This shaft carries up to 25 N·m from a motor's rotor core to a pulley at 2,820 r/min, with 600 N of belt pull 25 mm ahead of its drive-end shoulder and 300 N of inward thrust. Forward of that shoulder lies a standard end, 24 j6 x 50 mm, with an 8 x 7 x 40 mm key and an M8 x 19 mm thread; behind it sit 6205 bearings (25 mm bore, 15 mm wide) from 12 and 223 mm, with a 25 mm lip seal outside each, a collar of 31.4 mm bore sliding between 39 and 59 mm, a governor plate of 31 mm bore from 67.5 to 69.5 mm, a core of 32 mm bore from 79 to 199 mm, and a fan from 260 to 282 mm, whose bore, with a flat 9.5 mm from the axis, tapers from 22.3 to 21.9 mm, held by a 22 mm circlip. All that sits ahead of the core goes on from the front; 20,000 a year.

Everything goes on from one end or the other, so the diameters fall both ways from a 34.5 mm collar between governor and core. Its two faces are the stops for both. Behind the core's seat the shaft drops to 31.8 mm, so the core slides freely until it reaches its own 120 mm.

C45 bar is turned, and the end and both journals are ground for their fits. The weakest place is the inner end of the keyway. Counting only the 20 mm circle beside the 4 mm deep slot, torque gives 16 MPa of shear and belt pull 600 x 20 / 785 = 15 MPa of bending, about 32 MPa together. Plain C45 has ample margin.

Each journal runs on past its bearing to carry the seal lip. The front one ends at the face of the 31 mm length behind it, which locates the bearing. The fan's seat tapers from 22.4 to 22 mm to match its bore, with a flat 9.5 mm from the axis to drive it and a groove for the circlip.

CAD program (OpenSCAD, mm):

```openscad
// Shaft, along X with its drive end toward -X. x = 0 is the outer face of the motor's front end shield,
// 2 mm behind the drive-end shoulder, so a place measured from the shoulder is x + 2.

$fn = 96;

END_D = 24;
END_L = 50;
END_TAP = 8;
END_TAP_L = 19;
KEY_W = 8;
KEY_H = 7;
KEY_L = 40;
KEY_DEPTH = 4;
SHOULDER_X = -2;  // the shoulder stands proud, so that a pulley runs clear of the shield
TIP_X = SHOULDER_X - END_L;
KEY_X = SHOULDER_X - END_L / 2;
JOURNAL = 25;
BEARING_W = 15;
FRONT_BEARING = 10;
REAR_BEARING = 221;
FAN_X = 258;
FAN_HUB_L = 22;
FAN_SEAT = 22;
FAN_TAPER = 0.2;
FAN_FLAT = 9.5;
CORE_X = 77;
CORE_L = 120;
GOVERNOR_D = 31;
CORE_STOP = 34.5;
CORE_SEAT = 32;
CLIP_D = 21;
CLIP_W = 1.3;
CORE_X1 = CORE_X + CORE_L;
FAN_X1 = FAN_X + FAN_HUB_L;
CLIP_X = FAN_X1 + 0.2;
SHAFT_X1 = FAN_X1 + 6;
CARRIER_X = 65.5;
CARRIER_T = 2;
eps = 0.01;

// A body of revolution about the X axis from (x, r) points.
module turned(points) {
    rotate([0, 90, 0])
        rotate_extrude()
            polygon([for (p = points) [p[1], p[0]]]);
}

module tube(d, bore, x0, x1) {
    turned([[x0, bore / 2], [x0, d / 2], [x1, d / 2], [x1, bore / 2]]);
}

// The room of a blind tapped hole that goes down from z = 0.
module drilled(d, depth, tap, tap_depth) {
    rotate_extrude()
        polygon([[0, 1], [tap / 2, 1], [tap / 2, -tap_depth], [d / 2, -tap_depth],
                 [d / 2, -depth], [0, -depth - 0.3 * d]]);
}

// Each length of the shaft as [from, to, diameter, length and depth of the lead-in at its outer end].
function shaft_steps() =
    let (journal = FRONT_BEARING + BEARING_W, stop = CARRIER_X + CARRIER_T)
    [
        [TIP_X, SHOULDER_X, END_D, 1, 1],                                  // j6 end
        [SHOULDER_X, journal, JOURNAL + 0.01, 0, 0],                       // k6 journal with the square shoulder
        [journal, CARRIER_X - 3, GOVERNOR_D - 0.04, 0.15, 0.15],           // the collar's track
        [CARRIER_X - 3, stop, GOVERNOR_D + 0.06, 1, 0.05],                 // the carrier's knurled seat
        [stop, CORE_X, CORE_STOP, 0.3, 0.3],                               // the core's stop
        [CORE_X, CORE_X1, CORE_SEAT + 0.02, 2, 0.11],                      // the core's knurled seat
        [CORE_X1, REAR_BEARING, CORE_SEAT - 0.2, 0.5, 0.5],                // a land that the core slips over
        [REAR_BEARING, FAN_X, JOURNAL + 0.01, 0.5, 0.5],                   // k6 journal
        [FAN_X, FAN_X1, FAN_SEAT + 2 * FAN_TAPER, FAN_HUB_L, FAN_TAPER],   // the fan's taper
        [FAN_X1, SHAFT_X1, FAN_SEAT, 0.5, 0.5]
    ];

// (x, r) from end to end, without repeated points.
function shaft_profile() =
    let (points = [
        for (s = shaft_steps())
            let (x0 = s[0], x1 = s[1], r = s[2] / 2, lead = s[3], depth = s[4])
            each (x0 < CORE_X
                ? [[x0, r - depth], [x0 + lead, r], [x1, r]]
                : [[x0, r], [x1 - lead, r], [x1, r - depth]])
    ])
    [for (i = [0 : len(points) - 1])
        if (i == 0 || norm(points[i] - points[max(i - 1, 0)]) > 0.001) points[i]];

difference() {
    turned(concat([[TIP_X, 0]], shaft_profile(), [[SHAFT_X1, 0]]));

    // DIN 471 groove
    tube(END_D, CLIP_D, CLIP_X, CLIP_X + CLIP_W);

    // tapped centre hole with its countersink
    translate([TIP_X, 0, 0]) rotate([0, -90, 0]) {
        drilled(6.8, END_TAP_L + 5, END_TAP, END_TAP_L);
        translate([0, 0, -4]) cylinder(h = 4 + eps, r1 = 1, r2 = 5 + eps);
    }

    // keyway
    translate([KEY_X, 0, END_D / 2 - KEY_DEPTH])
        linear_extrude(KEY_H)
            hull()
                for (side = [-1, 1])
                    translate([side * (KEY_L - KEY_W) / 2, 0]) circle(d = KEY_W);

    // the fan's flat
    translate([FAN_X + 2, -FAN_SEAT, FAN_FLAT])
        cube([SHAFT_X1 - FAN_X - 2 + eps, 2 * FAN_SEAT, 5]);
}
```
